All wiring of an outdoor fire monitor (IP65, 300 a year) meets in this box, which houses the control board and cools two motor drivers. With the centre of its back as datum, it hangs on a plate with four M6 threads, 56 × 28 mm apart and centred 39 mm higher; the board is 100 × 127 mm with M3 holes at 92 × 119 mm and at ±30 mm on its midline, and its hot chips sit at −12 mm across and at +29.5 and −27.6 mm up, each to be reached through a soft pad squeezed to 1 mm. One narrow end takes three connectors with 30 mm square flanges, 20 mm bodies and M3 screws on a 23 mm square, the other two M25 × 1.5 cable glands with 30 mm hexagons, and plugs and leads need at least 35 mm beyond each end of the board.

Posts, thick ends and thin walls in one tight shell suit a casting, and 300 a year suits sand: A356, painted, with 1° of draft on the long outer sides and 2° inside.

The length adds up from the contents: a 100 mm board, 37 mm for plugs at each end and two 8 mm end walls make 190 mm. The height is 150 mm with 4.5 mm walls. The depth is 42 mm, which leaves 6 mm above and below the connectors' flanges.

The ends are thick for the threads. The connectors' M3 holes are blind, drilled 6.2 mm deep, so they do not leak, and the glands get a full 8 mm.

Six posts carry the board at 15 mm. Two more end at 14 mm under the hot chips, so the pad fills the 1 mm gap and heat flows into the casting. The plate's screws go through 5 mm pads in the floor, each with a bonded seal under its head to keep water out, and corner posts hold four M4 threads for the lid. Outer edges are chamfered 0.5 mm.

The part in CadQuery (millimetres):

```python
"""Junction box, lying on its back: origin at the centre of the back, x toward the connectors' end, y up as it hangs, z toward the lid."""

import math
import cadquery as cq

EDGE_BREAK = 0.5  # chamfer on the outer edges
LEVEL_Z = 304  # height of the plate's centre above the monitor's foot; BOX_Z is that of the box's centre
BOX_L = 190
BOX_H = 150
BOX_DEPTH = 42
BOX_Z = 265
BOX_WALL, BOX_END_WALL, BOX_FLOOR, BOX_DRAFT = 4.5, 8, 4, 1
LID_SCREW_IN = 10
LID_POST = 18
SOCKET_PITCH, GLAND_PITCH, ENTRY_Z = 36.5, 50, 21
SOCKET_HOLES = 23
SOCKET_BODY_D = 20
SOCKET_THREAD_L = 5.2
MOUNT_PITCH = (56, 28)
MOUNT_Z = 5
BOARD_Z = 15
BOARD_HOLES = (92, 119)
PLUGS = {"pan encoder": 50.5, "body locator": 39.5, "pan motor": 29.5, "pan left": 20.3, "pan right": 11.1, "tilt up": 1.9, "tilt down": -7.3,
         "tilt encoder": -17.5, "tilt motor": -27.6, "actuator": -38.7, "nozzle locator": -50.6}  # along the board's edge
DRIVER_X = -12
HEAT_GAP = 1
BOARD_POST_X, POST_R, MOUNT_PAD_R = 30, 5.5, 7.5
PITCH = {3: 0.5, 4: 0.7, 5: 0.8, 6: 1, 8: 1.25, 10: 1.5}
CLEAR = {3: 3.4, 4: 4.5, 5: 5.5, 6: 6.6, 8: 8.4}


def grid(dx, dy, centre=(0, 0)):
    return [(centre[0] + i * dx / 2, centre[1] + j * dy / 2) for i, j in ((1, 1), (-1, 1), (-1, -1), (1, -1))]


def level(z):
    return cq.Plane(origin=(0, 0, z), xDir=(1, 0, 0), normal=(0, 0, 1))


def bore(part, plane, points, d, depth):
    return part.cut(cq.Workplane(plane).pushPoints(points).circle(d / 2).extrude(-depth))


def tapped(part, plane, points, size, depth):
    part = bore(part, plane, points, size, depth)
    return bore(part, plane, points, size - PITCH[size], depth + 2 * PITCH[size])


LID_SCREWS = grid(BOX_L - 2 * LID_SCREW_IN, BOX_H - 2 * LID_SCREW_IN)
MOUNT_SCREWS = grid(*MOUNT_PITCH, (0, LEVEL_Z - BOX_Z))
BOARD_SCREWS = [*grid(*BOARD_HOLES), (-BOARD_POST_X, 0), (BOARD_POST_X, 0)]
HEAT_POSTS = [(DRIVER_X, PLUGS[name]) for name in ("pan motor", "tilt motor")]
BOX_PADS = ((BOARD_SCREWS, POST_R, BOARD_Z), (HEAT_POSTS, POST_R, BOARD_Z - HEAT_GAP), (MOUNT_SCREWS, MOUNT_PAD_R, MOUNT_Z))
SOCKET_YS, GLAND_YS = (SOCKET_PITCH, 0, -SOCKET_PITCH), (GLAND_PITCH / 2, -GLAND_PITCH / 2)
BOX_LEAN = BOX_DEPTH * math.tan(math.radians(BOX_DRAFT))


def on_end(side):
    return cq.Plane(origin=(side * BOX_L / 2, 0, ENTRY_Z), xDir=(0, side, 0), normal=(side, 0, 0))


def box_mouth(inset=0):
    return (
        cq.Sketch()
        .rect(BOX_L - 2 * (BOX_END_WALL + inset), BOX_H - 2 * (BOX_WALL + inset))
        .push(grid(BOX_L, BOX_H))
        .rect(2 * (LID_POST + inset), 2 * (LID_POST + inset), mode="s")  # posts for the lid's screws
        .reset()
        .vertices("not (>X or <X or >Y or <Y)")
        .fillet(LID_SCREW_IN / 2 + inset)
        .reset()
        .vertices(">X or <X or >Y or <Y")
        .fillet(3.5 - inset)
        .reset()
    )


def box_room(stock=0):
    """The inside of the casting, with so much stock on the pads."""
    inset = (BOX_DEPTH - BOX_FLOOR) * math.tan(math.radians(2 * BOX_DRAFT))
    room = (
        cq.Workplane("XY")
        .placeSketch(
            box_mouth(inset).moved(cq.Location(cq.Vector(0, 0, BOX_FLOOR))),
            box_mouth().moved(cq.Location(cq.Vector(0, 0, BOX_DEPTH))),
        )
        .loft(ruled=True)
        .faces("<Z")
        .edges()
        .fillet(2)
    )
    for places, foot, top in BOX_PADS:
        height = top + stock - BOX_FLOOR
        for x, y in places:
            room = room.cut(cq.Workplane(obj=cq.Solid.makeCone(foot, foot - 0.08 * height, height, cq.Vector(x, y, BOX_FLOOR))))
    return room.faces("<Z").edges("%CIRCLE").filter(lambda e: abs(e.radius() - POST_R) < 0.001).fillet(2)


CABLE_GLAND_D = 25  # entry thread, major diameter

box = (
    cq.Workplane("YZ")
    .polyline([(-BOX_H / 2 + BOX_LEAN, 0), (BOX_H / 2 - BOX_LEAN, 0), (BOX_H / 2, BOX_DEPTH), (-BOX_H / 2, BOX_DEPTH)])
    .close()
    .extrude(BOX_L / 2, both=True)
    .edges()
    .chamfer(EDGE_BREAK)
    .cut(box_room())
)
box = tapped(box, level(BOX_DEPTH), LID_SCREWS, 4, 10)
box = tapped(box, level(BOARD_Z), BOARD_SCREWS, 3, 8)
box = bore(box, level(MOUNT_Z), MOUNT_SCREWS, CLEAR[6], MOUNT_Z)
box = bore(box, on_end(1), [(y, 0) for y in SOCKET_YS], SOCKET_BODY_D + 0.5, 2 * BOX_END_WALL)
box = tapped(box, on_end(1), [p for y in SOCKET_YS for p in grid(SOCKET_HOLES, SOCKET_HOLES, (y, 0))], 3, SOCKET_THREAD_L)
box = bore(box, on_end(-1), [(-y, 0) for y in GLAND_YS], CABLE_GLAND_D, 2 * BOX_END_WALL)

result = box
```
